On a toy quadcopter's rotor shaft a crown gear is pressed onto a knurl. Lift pulls the shaft upward through the gear with 0.5 N, thousands of times, while the gear's hub rests against a bush. We want a second grip below the gear, so that it can't creep along the shaft.

Datum: the lower face of the gear's hub, which is 3.7 mm across. The steel shaft below it is 1.4 mm, knurled, and ends 2.4 mm down with a small chamfer. The pod's floor is 4 mm down. A pinion's end comes within 4.4 mm of the shaft's axis. The part turns with the shaft at 9,500 rpm and is fitted from below by hand press. There are four rotors to a craft, so 800,000 a year.

All this part has to do is grip the knurl and push on the gear's hub. A plain ring does that, moulded in acetal, which stretches over the knurl without cracking and weighs almost nothing.

The bore is 1.36 mm, 0.04 mm under the knurl. The length of 2 mm uses nearly all of the shaft's free end and leaves 0.4 mm standing out, so the bore grips full-size knurl above the chamfer. The outside is 3.4 mm: a 1 mm wall, a broad face under the gear's hub, and 2.7 mm of room to the pinion.

The end that meets the gear has a small lead-in in its bore, since that end goes onto the shaft first. The outside tapers slightly toward the other end, for release from the mould.

The model, in FreeCAD:

```python
"""Collar, drawn upright from its lower end at z = 0. Its upper end, at z = COLLAR_L, meets the lower face of the gear's hub."""

import FreeCAD as App
import Part
from FreeCAD import Vector

COLLAR_D, COLLAR_L = 3.4, 2.0
KNURL_D = 1.4


def turned(profile):
    """A profile (r, z) revolved about an upright axis."""
    points = [Vector(r, 0, z) for r, z in profile]
    face = Part.Face(Part.makePolygon(points + points[:1]))
    return face.revolve(Vector(0, 0, 0), Vector(0, 0, 1), 360)


bore = KNURL_D / 2 - 0.02
result = turned([(bore, 0), (COLLAR_D / 2 - 0.05, 0), (COLLAR_D / 2, COLLAR_L), (bore + 0.2, COLLAR_L), (bore, COLLAR_L - 0.3)])
Part.show(result)
```
